- Joins a steel guide beam to the top of a pillar; the beam stands on two of these, 960 mm apart.
- Datum: the line through two 10 mm dowels in the pillar's top plate, 250 mm apart along the beam and standing 15 mm proud.
- The top plate is 19.5 mm thick with four 13.5 mm plain holes, 85 mm to each side of the dowel line and 250 mm apart along the beam. They can be reached from below.
- The beam's flat underside covers from 105 mm in front of the dowel line to 69.5 mm behind it. It is closed, so nothing can be reached from inside.
- Worst load: a gantry hits its end stop with 8 kN along the beam, 175 mm above the pillar; half comes to each foot.
- The beam must sit level without shims. 600 a year.

The front screws lie under the closed beam, so neither heads nor nuts can sit on top. The foot is therefore tapped M12 right through, and the screws come up from below. An M12 x 35 leaves 15.5 mm in the thread after the pillar's 19.5 mm plate.

Four M12 screws at about 40 kN each hold 4 x 40 x 0.15 = 24 kN by friction against 4 kN from the crash. The dowels only place the beam. Two round 10.02 mm holes in each foot would fit them too closely: the two feet would have four such holes over 960 + 250 = 1210 mm, with at most 0.02 mm of play, and two large weldments can't be relied on to match that well. So one dowel goes into a slot 10.02 mm wide and 11 mm long, lying along the beam, and the other into a plain 11 mm hole. Both feet are alike, with the slot at the same end, so the two slots lie 960 mm apart. The beam is then placed closely across its length and within 0.5 mm along it.

It is S235 plate, 235 x 290 mm, which leaves at least 20 mm from any screw's centre to the edge and room for the weld to the beam. It is cut by laser from 25 mm plate; 20 mm plate would leave only 0.5 mm to take off, and may itself come that much too thin. Welding pulls the plate out of flat, so the underside is milled and the slot, hole and threads are made afterwards, and the underside is then ground to leave 19.5 mm, on both feet in one setting. That gives the level seat without shims. Under the beam, drill and tap run on up to 8 mm into its steel, which is at least 16 mm thick there.

CAD program (CadQuery, mm):

```python
"""Beam foot, drawn where it stands in the machine: Y runs along the beam, -X is its front, Z is up.

The dowel line lies at x = 415 with its middle at y = -480; the foot's underside is at z = 1070.5.
"""

import cadquery as cq

BOTH = (-1, 1)

BAY_BACK = 380
GROUND = 19.5
PILLAR = 200
PILLAR_Y = -BAY_BACK - PILLAR / 2
BEAM_FACE = 310
BEAM_Z = (1090, 1390)
CAP_X, CAP_LONG = (BEAM_FACE - 15, 530), 290
CAP_TOP = BEAM_Z[0] - GROUND
BEAM_FIX_D = 12
BEAM_FIX = [(x, PILLAR_Y + s * 125) for x in (330, 500) for s in BOTH]
BEAM_DOWELS = [(415, PILLAR_Y + s * 125) for s in BOTH]
DOWEL_SLOT = (10.02, 11)  # wide, long

slotted, other = BEAM_DOWELS
wide, long = DOWEL_SLOT

result = (
    cq.Workplane("XY", origin=(0, 0, CAP_TOP))
    .moveTo(sum(CAP_X) / 2, PILLAR_Y)
    .rect(CAP_X[1] - CAP_X[0], CAP_LONG)
    .extrude(GROUND)
    .edges("|Z")
    .fillet(10)
    .pushPoints(BEAM_FIX)
    .circle(BEAM_FIX_D / 2)
    .cutBlind(GROUND)
    .pushPoints([slotted])
    .slot2D(long, wide, 90)
    .cutBlind(GROUND)  # places the beam across its length
    .pushPoints([other])
    .circle(long / 2)
    .cutBlind(GROUND)  # clears its dowel all round
)
```
